Design the viewing screen of an optical comparator, on which a part's shadow appears ten times enlarged, lit from behind. It turns endlessly about its own axis, carried at its rim by 16 mm rollers whose centres lie 205 mm from that axis; their flanges leave 5.4 mm for its thickness. The picture fills a 356 mm circle, and round charts of that size are laid on the front. Four spring clips hold them, each on a bush of 5.7 mm that comes through from behind, with a 9 mm washer in front that must stay off the chart. The operator sets shadow edges against a cross line and against lines at 30 degrees, and must see the edge itself while doing so. 200 a year are needed.

The rollers set the diameter: 2 × (205 − 8) = 394 mm. Soda-lime float glass 5 mm thick fits between the flanges with 0.4 mm to spare, which covers its thickness tolerance. The front is ground matt to catch the picture, and the rim is ground true because the rollers run on it.

Four 6 mm holes lie at 184 mm radius. A 9 mm washer there stays 1.5 mm outside the chart, and 10 mm of glass remains to the rim. The holes are 0.3 mm wider than the bushes, so the glass is not wedged.

The lines are etched 0.05 mm deep and filled. They are 0.15 mm wide, which is 0.015 mm on the part. Each is broken into 7 mm dashes with 3 mm gaps, so the shadow's edge shows in the gaps. A small unbroken cross marks the centre.

CAD program (CadQuery, mm):

```python
"""Screen. Ground glass with a small cross at its centre, from which broken hairlines run out: the cross line and two lines at 30 degrees."""

import cadquery as cq

GLASS_D, GLASS_T, APERTURE_D = 394, 5, 356
HAIRLINE, HAIRLINE_DEPTH = 0.15, 0.05  # etched and filled
DASH, DASH_PITCH = 7, 10  # the shadow's edge is split in the gaps of a line
CLIP_R = 184
CLIP_HOLE_D = 6

glass = (
    cq.Workplane("XY")
    .circle(GLASS_D / 2)
    .extrude(GLASS_T)
    .faces(">Z")
    .workplane(origin=(0, 0, GLASS_T))
    .polarArray(CLIP_R, 45, 360, 4)
    .hole(CLIP_HOLE_D)
)

dashes = range(DASH_PITCH, APERTURE_D // 2, DASH_PITCH)
for angle, places in ((0, [0, *dashes]), (90, [0, *dashes]), (30, dashes[1:]), (-30, dashes[1:])):
    line = (
        cq.Workplane("XY", origin=(0, 0, GLASS_T))
        .transformed(rotate=(0, 0, angle))
        .pushPoints([(x, 0) for x in sorted({s * r for r in places for s in (-1, 1)})])
        .rect(DASH, HAIRLINE)
        .extrude(-HAIRLINE_DEPTH)
    )
    glass = glass.cut(line)

result = glass
```
